We need a small locator that guides a falling paper filter into its seat and keeps it there. 15,100 a year.

Take the board's top face as zero. The board is 2.4 thick and has a hole of 3 for each locator. It is a circuit board of FR4, and its copper is earthed to drain the filters. The filter is 47 across and lies on the board. The closest locators stand with their axis 27.6 from the filter's centre, and there the filter should have 0.1 of play. It may arrive 1.5 off centre.

A fork swings past above and below: its underside passes 8.7 over the board's top, and its upper side 3.6 under the board's underside. The locator must never come loose, must not charge the filter, and bears no load beyond the touch of 0.1 g of paper.

At 15,100 a year a moulding tool pays, and acetal in a carbon-filled grade conducts charge away.

The foot's radius follows from the play: 27.6 − 23.5 − 0.1 = 4.0, so it is 8 across. It tapers to 5 at a height of 6. That gives the filter 1.5 of lead-in and stays 2.7 under the passing fork.

A stud of 2.9 goes through the board and is heat-staked underneath, so there is no glue and no screw. It is moulded 4.5 longer than the board is thick. That volume fills a head 5.6 across and 1.2 high, which leaves 2.4 to the fork below.

A blind hole 4 deep, 2.6 wide at the mouth and 2.4 at its floor, cores out the top. It keeps the thick cone from sinking, and its taper lets the core pin draw.

The model, in OpenSCAD:

```openscad
// Locating cone, as it sits in the board with its stud staked. For the shape to mould, set staked = false.

$fn = 96;

DISC_T = 2.4;
CONE_D = 8;
CONE_TOP_D = 5;
CONE_H = 6;
CONE_PIN = 3;
// the cone's stud is heat-staked under the board
STUD_D = CONE_PIN - 0.1;
STAKE_D = 5.6;
STAKE_H = 1.2;

staked = true;

r = STUD_D / 2;
head = STAKE_D / 2;
under = -DISC_T - STAKE_H;
tail = -DISC_T - STAKE_H * pow(STAKE_D / STUD_D, 2);
end = staked
    ? [[0, under], [head, under], [head, -DISC_T], [r, -DISC_T]]
    : [[0, tail], [r - 0.05, tail], [r, -DISC_T]];

module cone() {
    rotate_extrude()
        polygon(concat(end, [
            [r, 0],
            [CONE_D / 2, 0],
            [CONE_D / 2 - 0.05, 0.6],
            [CONE_TOP_D / 2, CONE_H],
            [1.3, CONE_H],
            [1.2, 2],
            [0, 2]
        ]));
}

cone();
```
